Upper half of a small closed gearbox that holds a motor and carries the upper ends of three vertical shafts.
- Datum: output shaft's axis at floor level; x toward the motor.
- Tray below: joint face at z = 36, 25 mm wide, round at x = 0 and ending at x = 66.6. Screw bosses of 5.5 mm, tops at z = 37, at (-17, 0), (58, 17) and (58, -17), for 2.6 x 8 screws.
- Motor: axis at z = 36, x = 40 to 65, 20.1 wide and 15.1 high; round bosses of 6.1 mm in front and 10 mm behind; two tabs at the rear, y = ±6.6.
- Output shaft: 2 mm, top at z = 45, up to about 280 rpm. Its gear's hub ends at z = 42.3, and needs 0.5 mm of room to rise.
- Fixed 2 mm pins: at x = 12.5, top 43.8, gear top 41.6; at x = 25, top 43.0, gear top 37.5.
- Jam: 12 N sideways on the output gear at z = 39.
- Room up to z = 48. Greased. 200,000 a year.

The lid must clamp, align and act as a bearing. Greased PA6 runs well against a steel shaft at 280 rpm, so one moulding does it without a bush.

The joint lies on the motor's axis. Each half then has open half-round seats for the motor's bosses and can be drawn straight from the mould. A 1.4 mm bulkhead in front and the end wall behind hold the motor lengthwise.

The walls are 1.5 mm, and the roof ends at z = 45.05. The output shaft runs in a 2.15 mm hole through it. The two pins sit in blind 2.05 mm holes, which end at z = 44.4 at x = 12.5 and 43.6 at x = 25. That gives 0.6 mm over each pin, and leaves 0.65 mm of roof over the first. An ISO 2338 pin of 14 mm may be 0.5 mm too long: with only 0.2 mm over it, it would hold the lid 0.3 mm open. Each hole has a boss that ends just above its gear and limits its lift.

Three ears fit over the tray's bosses with 5.65 mm sockets. These line up the bearings before the screws are driven.

CAD program (CadQuery, mm):

```python
"""Gearbox lid."""

from math import radians, tan
import cadquery as cq

WALL = 1.5
DRAFT = 1.0
FINE_DRAFT = 0.5  # on the bulkhead and the ears' webs
LEAD_IN = 0.3
PLAY, SNAP_PLAY = 0.2, 0.15
CLEAR_D = 2.9
BOSS_D = 5.5
SEAT_D = 5.7
SOCKET_D = SEAT_D + 2.8
MODULE = 0.5
PINION_TEETH = 10
WHEEL_TEETH = 40
RUN_D = 2.15
PIN_SEAT_D = 2.05
GEAR_PIN_L = 14
PIN_ROOM = 0.6  # over each gear pin, which may be 0.5 too long
MIDDLE_X = MODULE * (PINION_TEETH + WHEEL_TEETH) / 2
CROWN_X = 2 * MIDDLE_X
FACE = 2.5
HUB_D = 4.6
END_PLAY = 0.1
SHAFT_PLAY = 0.4  # over the output gear's hub, added to END_PLAY
MOTOR_FLATS = 15.1
MOTOR_L = 25
MOTOR_BOSS_D = 6.1
MOTOR_TAIL_D = 10
MOTOR_TAB_X = 6.6
MOTOR_X, MOTOR_Z = CROWN_X + 15, 36
BOX_CEILING = MOTOR_Z + MOTOR_FLATS / 2
BOX_R = 12.5
BOX_END = MOTOR_X + MOTOR_L + END_PLAY + WALL
LID_SCREWS = ((-17, 0), (58, 17), (58, -17))
LID_SEAT_Z = MOTOR_Z + 1 + WALL
MIDDLE_Z = 34.5
OUTPUT_HUB_Z = 42.3
CROWN_TOP = MIDDLE_Z + FACE + 0.5
MIDDLE_TOP = 41.6
CROWN_PIN_Z, MIDDLE_PIN_Z = 29, 29.8


def lean(height, draft=DRAFT):
    return abs(height) * tan(radians(draft))


def post(d, z0, z1, draft=DRAFT):
    """A round boss or hole, d across at z0, that narrows by its draft toward z1."""
    end_r = d / 2 - lean(z1 - z0, draft)
    return (
        cq.Workplane("XZ")
        .polyline([(0, z0), (d / 2, z0), (end_r, z1), (0, z1)])
        .close()
        .revolve(360, (0, 0, 0), (0, 1, 0))
    )


def slab(length, width, z0, z1, draft=DRAFT):
    """A rib, block or pocket, length by width at z0, that narrows by its draft toward z1."""
    plane = cq.Plane(origin=(0, 0, z0), xDir=(1, 0, 0), normal=(0, 0, 1 if z1 > z0 else -1))
    return cq.Workplane(plane).rect(length, width).extrude(abs(z1 - z0), taper=draft)


def bore(d, z0, z1, draft=0):
    """A hole from z0 up to z1, with a lead-in at z0."""
    return post(d, z0, z1, draft).union(post(d + 2 * LEAD_IN, z0, z0 + LEAD_IN, 45))


def box_outline(inset, end):
    r, corner, x = BOX_R - inset, 2.4 - inset, end - inset
    return (
        cq.Workplane("XY", origin=(0, 0, MOTOR_Z))
        .moveTo(0, -r)
        .lineTo(x - corner, -r)
        .tangentArcPoint((x, corner - r), relative=False)
        .lineTo(x, r - corner)
        .tangentArcPoint((x - corner, r), relative=False)
        .lineTo(0, r)
        .threePointArc((-r, 0), (0, -r))
        .close()
    )


def motor_seats():
    """Half-round seats for the motor's two bosses, and a notch for its tabs."""
    seats = slab(4, 2 * MOTOR_TAB_X + 2.4, MOTOR_Z, MOTOR_Z + 1.8).translate((BOX_END, 0, 0))
    for x, d in ((MOTOR_X, MOTOR_BOSS_D), (MOTOR_X + MOTOR_L, MOTOR_TAIL_D)):
        seats = seats.union(
            cq.Workplane("YZ", origin=(x, 0, MOTOR_Z))
            .circle((d + SNAP_PLAY) / 2)
            .extrude(3, both=True)
        )
    return seats


def box_half():
    """The shell, the bulkhead and the motor's seats."""
    depth = MOTOR_FLATS / 2
    shell = box_outline(0, BOX_END).extrude(depth + WALL, taper=DRAFT).faces(">Z").edges().fillet(1.8)
    room = (
        box_outline(WALL, BOX_END + lean(depth))
        .extrude(depth, taper=DRAFT)
        .faces(">Z")
        .edges()
        .fillet(0.5)
    )
    bulkhead = slab(1.4, 2 * BOX_R - WALL, BOX_CEILING, MOTOR_Z, FINE_DRAFT)
    return (
        shell.cut(room)
        .union(bulkhead.translate((MOTOR_X - END_PLAY - 0.7, 0, 0)))
        .cut(motor_seats())
    )


def web(x, y, z0, z1, width):
    """A tie from the gearbox's wall out to a boss at x, y."""
    reach = abs(y or x) - BOX_R + 0.8
    return (
        slab(reach, width, z0, z1, FINE_DRAFT)
        .translate((-reach / 2, 0, 0))
        .rotate((0, 0, 0), (0, 0, 1), 90 * y / abs(y) if y else 180)
        .translate((x, y, 0))
    )


def make_gearbox_lid():
    lid = box_half()
    # The upright shaft's top bearing, and seats for the gears' pins
    for x, d, low, top in (
        (0, RUN_D, OUTPUT_HUB_Z + END_PLAY + SHAFT_PLAY, BOX_CEILING + WALL),
        (MIDDLE_X, PIN_SEAT_D, MIDDLE_TOP + PLAY, MIDDLE_PIN_Z + GEAR_PIN_L + PIN_ROOM),
        (CROWN_X, PIN_SEAT_D, CROWN_TOP + PLAY, CROWN_PIN_Z + GEAR_PIN_L + PIN_ROOM),
    ):
        lid = lid.union(post(HUB_D, low, BOX_CEILING, -DRAFT).translate((x, 0, 0)))
        lid = lid.cut(bore(d, low, top).translate((x, 0, 0)))
    # Ears that sit over the tray's bosses
    for x, y in LID_SCREWS:
        lid = (
            lid.union(web(x, y, MOTOR_Z, LID_SEAT_Z, BOSS_D))
            .union(post(SOCKET_D - 0.5, MOTOR_Z, LID_SEAT_Z).translate((x, y, 0)))
            .cut(bore(BOSS_D + SNAP_PLAY, MOTOR_Z, LID_SEAT_Z - WALL, DRAFT).translate((x, y, 0)))
            .cut(post(CLEAR_D, MOTOR_Z, LID_SEAT_Z, 0).translate((x, y, 0)))
        )
    return lid


result = make_gearbox_lid()
```
